Please design the heating wire for a furnace heater's middle zones, 600 a year. Each needs 6.8 kW over 450 mm, from a supply of up to 110 V and 80 A in 5 V taps. The wire works in air at up to 1,380 °C, with frequent ramps.

From the bore's axis and the zone's front end, looking rearward:

- Fibre wall: 39 equally spaced grooves centred at radius 167 mm, two astride the top. Each is 13.5 mm wide and 6 deep, and opens inward through a 6 mm slot. Every second rib is absent while the wire slides in from the rear.
- End bands: ring grooves at the same radius, 7 mm wide and 15 deep, opening at 17.5 and 432.5 mm.
- Leads: upright 10 mm rods with 5.2 mm forks, 12 mm right of the top at 45 mm and 12 mm left at 405 mm.

FeCrAl protects itself in hot air with an alumina scale. I limit its surface load to about 2.5 W/cm² and bend one unbroken length, so the only welds are at the leads.

Through 39 grooves, 5 mm wire is 17.24 m long. Hot, it has 1.45 µΩ·m × 17.24 m / 19.6 mm² × 1.04 = 1.33 Ω, and takes 71 A and 6.8 kW at 95 V. For the same power and surface load, 3 mm wire would need about 204 V and 7 mm wire about 118 A.

Straight 5 mm wire could fall through a 6 mm slot. Each run is therefore waved 3.9 mm to either side, and rests on both lips in turn.

The half-round returns have an inside radius of 10.9 mm, or 2.2 diameters, which bends safely. A run of 432 mm grows 432 × 15 × 10⁻⁶ × 1,360 = 9 mm, and has 6.5 mm free at each end.

The part in CadQuery (millimetres):

```python
"""Middle meander."""

from math import cos, pi, sin, tan
import cadquery as cq

LENGTH = 2400
THICK = 2
BAND = RING_T = 35  # a band lies half in the sockets of two liners: a stepped joint that may slide
SOCKET = BAND / 2
BOUNDS = (THICK + RING_T, 300, 750, 1200, 1650, 2100, LENGTH - THICK - RING_T)
SLOTS = (47, 39, 39, 39, 39, 47)
ZONES = list(zip(BOUNDS, BOUNDS[1:], SLOTS))
WIRE, WIRE_R = 5, 167
WAVE_X, WAVE_PITCH, CREST_R, LEG = 4, 80, 20, 40  # between two straight legs a run is waved, and rests on both lips in turn
NOSE = 8.5
LEAD_D = 10
POLE_X, BLOCK_PITCH = 12, 90
LEAD_Y = BLOCK_PITCH / 2


def around(angle, y, radius=0):
    """A place round the axis, with its z pointing outward."""
    return cq.Location((0, y, 0)) * cq.Location((0, 0, 0), (0, 1, 0), angle) * cq.Location((0, 0, radius))


def rounded_run(points, radius):
    """The edges of an open polyline with rounded corners."""
    edges, start = [], points[0]
    for before, corner, after in zip(points, points[1:], points[2:]):
        inward, outward = (corner - before).normalized(), (after - corner).normalized()
        setback = radius * tan(inward.getAngle(outward) / 2)
        arc_start, arc_end = corner - inward * setback, corner + outward * setback
        edges.append(cq.Edge.makeLine(start, arc_start))
        edges.append(cq.Edge.makeTangentArc(arc_start, inward, arc_end))
        start = arc_end
    return edges + [cq.Edge.makeLine(start, points[-1])]


def meander_line(zone):
    """The wire's middle line: from the front lead to and fro through all slots, with half-round returns, to the rear lead."""
    front, rear, slots = ZONES[zone]
    length, return_r = rear - front, WIRE_R * sin(pi / slots)
    turn_y, leg_y, tail_y = SOCKET - NOSE + WIRE / 2 + return_r, SOCKET + LEG, LEAD_Y - LEAD_D / 2 - 1
    tail_x = (POLE_X - return_r) / cos(pi / slots)
    crests = round((length - 2 * leg_y) / WAVE_PITCH)
    wave = [((-1) ** k * WAVE_X, leg_y + (k + 0.5) * (length - 2 * leg_y) / crests) for k in range(crests)]
    runs = []
    for i in range(slots):
        start = [(tail_x, tail_y), (tail_x, leg_y)] if i == 0 else [(0, turn_y), (0, leg_y)]
        end = [(-tail_x, length - leg_y), (-tail_x, length - tail_y)] if i == slots - 1 else [(0, length - leg_y), (0, length - turn_y)]
        slot = cq.Plane(around((i + 0.5) * 360 / slots, 0, WIRE_R))
        runs.append([slot.toWorldCoords(corner) for corner in start + wave + end][::(-1) ** i])
    edges = rounded_run(runs[0], CREST_R)
    for run, following in zip(runs, runs[1:]):
        edges.append(cq.Edge.makeTangentArc(run[-1], (run[-1] - run[-2]).normalized(), following[0]))
        edges += rounded_run(following, CREST_R)
    return cq.Wire.assembleEdges(edges)


zone = 1

line = meander_line(zone)
wire = (
    cq.Workplane("XZ", origin=line.startPoint().toTuple())
    .circle(WIRE / 2)
    .sweep(line, transition="transformed")
)

result = wire
```
